This part carries a welding torch's grip out from a clamped swivel on a robot's wrist. Datum: the swivel axis, x along the grip, z up.

- Swivel: 19.94 mm journals enter from both sides and fill 7.2 mm of length. Clamping faces are 37.5 mm across in front and 28 mm behind, the rear one with a 0.4 mm fillet at its journal. The front face's rim has an angle scale.
- A step at x = 19.25 must end the half turn both ways.
- Two cross plates, 4.76 mm thick, centred at x = ±32.63, come from below and push up 1.75 kN each, at z = 90 (left) and 93 (right). They must come out again without heat.
- Grip's underside (x, z): (50, 103), (33, 108), (14.5, 110), (2.5, 91), (−38, 97), (−50, 110). It presses with 3.5 kN, spread out.
- The wrist reaches z = 60 beyond x = 41.5.
- 70 N sideways at z = 130 may bend it 0.5 mm.
- Weld spatter; 400 a year.

Everything here lies in one plane except the sideways load, so a laser-cut plate does it. In 7.94 mm 6061-T6, a stem as wide as the 37.5 mm clamping face bends about 0.3 mm under 70 N, and the journals don't meet in the bore.

The stem's round end clears the step by 0.5 mm, and its straight sides strike it just past each end of the half turn. The 20 mm bore is countersunk 0.4 mm on both faces, so the rear collar lies flat over its fillet.

The head starts at z = 80, above the wrist, and its top edge follows the grip. Two milled slots, 4.79 mm wide, open downward with roots at 90 and 93. Above the middle of the left one 6.2 mm remains: 35 N/mm on a 17.9 mm overhang gives 5.6 N m and about 110 MPa. Slanted M3 tapped holes let set screws push the cross plates home and release them. An engraved line reads the scale.

The model, in CadQuery:

```python
"""Arm, lying flat: y here is the brief's z, and z runs through the plate from its rear face to its front face."""

from math import cos, radians, sin
import cadquery as cq

BALL_D = 37.5
BALL_R = BALL_D / 2
TICK_W = 0.8
PIVOT_D = 20
LEAD_IN = 0.4
ARM_T = 7.94
PLATE_T = 4.76
SPAN = 60.5  # between the side plates
PLATE_X = (SPAN + PLATE_T) / 2
OUTER_X = SPAN / 2 + PLATE_T
LAP_PLAY = 0.03  # both flanks together, over the measured thickness of the lot's plate
LAP_LEAD = 0.3  # at a slot's mouth
RELIEF_R, RELIEF_IN, RELIEF_UP = 1, 0.5, 0.8  # in a slot's corners; centre from the flank and from the root
HALF_LENGTH = 50.5  # of the arm's head
LAP_THREAD = 3
LAP_SCREW_L = 10
LAP_SLANT = 20
CRADLE_DIMPLE_Z = 84.5
STEM_R = BALL_R
STEM_FILLET = 10
HEAD_Z = 80
HEAD_CORNER = 11
SADDLE = [  # the handle's underside: x, height, corner radius
    (HALF_LENGTH, 103, 4),
    (33, 108, 10),
    (14.5, 110, 15),
    (2.5, 91, 5),
    (-38, 97, 15),
    (-HALF_LENGTH, 111, 3),
]
LEFT_LAP_Z, RIGHT_LAP_Z = 90, 93
INDEX_END, INDEX_DEPTH = 25, 0.3


def lap_slot(place, mate, depth, lead=LAP_LEAD):
    """A slot for a plate of that thickness, rising from its root at the origin, with relieved corners and a lead-in."""
    half = (mate + LAP_PLAY) / 2
    side = [(half, 0), (half, depth - lead), (half + lead, depth), (half + lead, depth + 1)]
    reliefs = (
        cq.Workplane(place)
        .pushPoints([(RELIEF_IN - half, RELIEF_UP), (half - RELIEF_IN, RELIEF_UP)])
        .circle(RELIEF_R)
        .extrude(ARM_T)
    )
    return (
        cq.Workplane(place)
        .polyline(side + [(-u, v) for u, v in reversed(side)])
        .close()
        .extrude(ARM_T)
        .union(reliefs)
    )


ARM_LAPS = [
    (cq.Plane((x, root, 0), (-1, 0, 0), (0, 0, 1)), PLATE_T, root - HEAD_Z)
    for x, root in ((-PLATE_X, LEFT_LAP_Z), (PLATE_X, RIGHT_LAP_Z))
]
RUN, RISE = cos(radians(LAP_SLANT)), sin(radians(LAP_SLANT))
ARM_SCREWS = [
    cq.Plane((side * OUTER_X, CRADLE_DIMPLE_Z, ARM_T / 2), (0, 0, 1), (side * RUN, -RISE, 0))
    for side in (-1, 1)
]

head = [(STEM_R, HEAD_Z, STEM_FILLET), (HALF_LENGTH, HEAD_Z, HEAD_CORNER)]
corners = head + SADDLE + [(-x, z, radius) for x, z, radius in reversed(head)]

arm = (
    cq.Workplane("XY")
    .moveTo(-STEM_R, 0)
    .threePointArc((0, -STEM_R), (STEM_R, 0))
    .polyline([(x, z) for x, z, _ in corners], includeCurrent=True)
    .close()
    .extrude(ARM_T)
)
for x, z, radius in corners:
    arm = arm.edges(cq.selectors.NearestToPointSelector((x, z, ARM_T / 2))).fillet(radius)

# pivot bore; its rear chamfer clears the fillet under the bush's collar
arm = (
    arm.cut(cq.Workplane("XY").circle(PIVOT_D / 2).extrude(ARM_T))
    .edges(cq.selectors.BoxSelector((-1, -1, -1), (1, 1, ARM_T + 1)))
    .chamfer(LEAD_IN)
)

for lap in ARM_LAPS:
    arm = arm.cut(lap_slot(*lap))

for axis in ARM_SCREWS:
    arm = arm.cut(cq.Workplane(axis).workplane(offset=-1).circle(LAP_THREAD / 2).extrude(2 * LAP_SCREW_L))

# index line
arm = arm.cut(
    cq.Workplane("XY", origin=(0, 0, ARM_T))
    .center(0, (BALL_R + INDEX_END) / 2)
    .rect(TICK_W, INDEX_END - BALL_R)
    .extrude(-INDEX_DEPTH)
)

result = arm
```
